Each robot has two fork assemblies at its front, and two of these bars join them into a frame. Datum: middle of the bar's straight edge, x along the bar, mm.

- Fork plates: inner faces at x = ±31, two plates of 2.5 on each side. Their slots are 9 × 2.7 and begin 3 from the straight edge.
- The frame is pressed together by pupils and must stay square.
- In the lower position the bar stops an axe: two horn tips land on its face at x = ±17, 15 from the straight edge, with 2.8 N between them.
- In the upper position it stands across the front of the axe's drive and keeps it from sliding out.
- Dry indoor use, many blows.
- 10,000 a year for both positions.

I make one bar that does both jobs. The width follows from the axe: the horns land 15 mm from the straight edge, so the far edge lies 17.1 to 19.3 mm out, with its five scallops as decoration. At least 2 mm of wood stays beyond the landing point.

Strength is no problem in 2.5 mm plywood. If one horn brings the whole 2.8 N, the bar sees about 30 N mm over its 62 mm span, or 30 / (17.1 × 2.5² / 6) = 1.7 MPa.

Shoulders at x = ±31 set the forks' spacing and keep them square. The tabs are 9.08 mm long for the 9 mm slots, so they press in on length while the thickness stays loose. They run through both fork plates and end in a claw 6 mm beyond, whose narrowing tip finds the slot for the pupil. The laser cuts all this in one pass.

CAD program (FreeCAD, mm):

```python
"""Crossbar. Straight edge on the x axis, scallops toward -y, a claw-shaped tab at each end."""

import math

import FreeCAD as App
import Part
from FreeCAD import Vector

PLY = 2.5  # basswood model plywood, 2.4 to 2.6
GRIP = 0.08  # a pressed tab is so much longer than its slot
FORK_X = 31  # inner face of an inner fork
BAR_W = 18.2  # to the middle of the scallops
SCALLOPS = 5
SCALLOP_H = 1.1
BAR_TAB_FROM = 3
BAR_TAB = 9
CLAW = ((6, 1.5), (4.4, 6.2))  # tip and belly of a tab: out from the fork, across the tab

wave = FORK_X / SCALLOPS
out, near, far = FORK_X + 2 * PLY, GRIP / 2 - BAR_TAB_FROM, -BAR_TAB_FROM - BAR_TAB - GRIP / 2
tip, belly = (Vector(out + x, near - y, 0) for x, y in CLAW)

# right end, from the straight edge round the tab to the last scallop
end = Part.makePolygon([
    Vector(FORK_X, 0, 0), Vector(FORK_X, near, 0), Vector(out + 1, near, 0), tip,
]).Edges
end.append(Part.Arc(tip, belly, Vector(out + 0.5, far, 0)).toShape())
corner = Vector(FORK_X, -BAR_W - SCALLOP_H, 0)
end += Part.makePolygon([Vector(out + 0.5, far, 0), Vector(FORK_X, far, 0), corner]).Edges

# the last scallop is half an arc, level at the corner
radius = ((wave / 2) ** 2 + SCALLOP_H ** 2) / (2 * SCALLOP_H)
half = math.atan2(SCALLOP_H, wave / 2)
middle = corner + Vector(-radius * math.sin(half), radius * (1 - math.cos(half)), 0)
end.append(Part.Arc(corner, middle, Vector(FORK_X - wave / 2, -BAR_W, 0)).toShape())

# once round the outline: straight edge, right end, scallops, left end
edges = [Part.makeLine(Vector(-FORK_X, 0, 0), Vector(FORK_X, 0, 0))]
edges += end
for k in range(SCALLOPS - 1, -SCALLOPS, -1):
    way = (-1) ** abs(k)
    edges.append(Part.Arc(
        Vector((k + 0.5) * wave, -BAR_W, 0),
        Vector(k * wave, way * SCALLOP_H - BAR_W, 0),
        Vector((k - 0.5) * wave, -BAR_W, 0),
    ).toShape())
edges += [e.mirror(Vector(0, 0, 0), Vector(1, 0, 0)) for e in reversed(end)]

bar = Part.Face(Part.Wire(edges)).extrude(Vector(0, 0, PLY))

result = bar
Part.show(result)
```
